This ring holds a magnet on a gripper's piston. Below it are the end of a 13.8 mm hub, chamfered to 13.2 mm, and, round that, the magnet: 21 mm outside, 14 mm inside, backed by soft rubber. A 9.94 mm spigot passes through the ring. Above it, the rod's end, 13 mm in diameter, is pulled down by an M5 screw. A bumper of 13 x 18.5 mm also rests on it and passes on up to 344 N when the piston reaches the end of its stroke. Switches outside the cylinder must still sense the magnet. The cylinder wall is at 25 mm, and air has to pass freely round the ring. Up to 5 mm of height is available. The yearly need is 10,000.

Steel over the magnet's face would draw its field away from the switches, so the ring is aluminium 6061-T6. It is turned and bored from bar, parted off, and left uncoated, since nothing slides on it.

The outside matches the magnet at 21 mm, which covers nearly its whole face and leaves 2 mm all round for air. The 10 mm bore slips over the spigot with 0.06 mm of play.

At 3.5 mm thick the ring is stiff. The bumper's load acts at about 15.8 mm diameter and the hub supports it up to 13.2 mm, so the overhang is only 1.3 mm and bending is about 5 MPa. All four edges have the same 0.3 mm chamfer, so it can go on either way up.

CAD program (build123d, mm):

```python
"""Magnet retainer."""

from build123d import *

LEAD_IN = 0.3
MAGNET_D = 21
RETAINER_H = 3.5
SPIGOT_BORE = 10
ON = (Align.CENTER, Align.CENTER, Align.MIN)

with BuildPart() as retainer:
    Cylinder(MAGNET_D / 2, RETAINER_H, align=ON)
    Hole(SPIGOT_BORE / 2)
    chamfer(retainer.edges().filter_by(GeomType.CIRCLE), LEAD_IN)

result = retainer.part
```
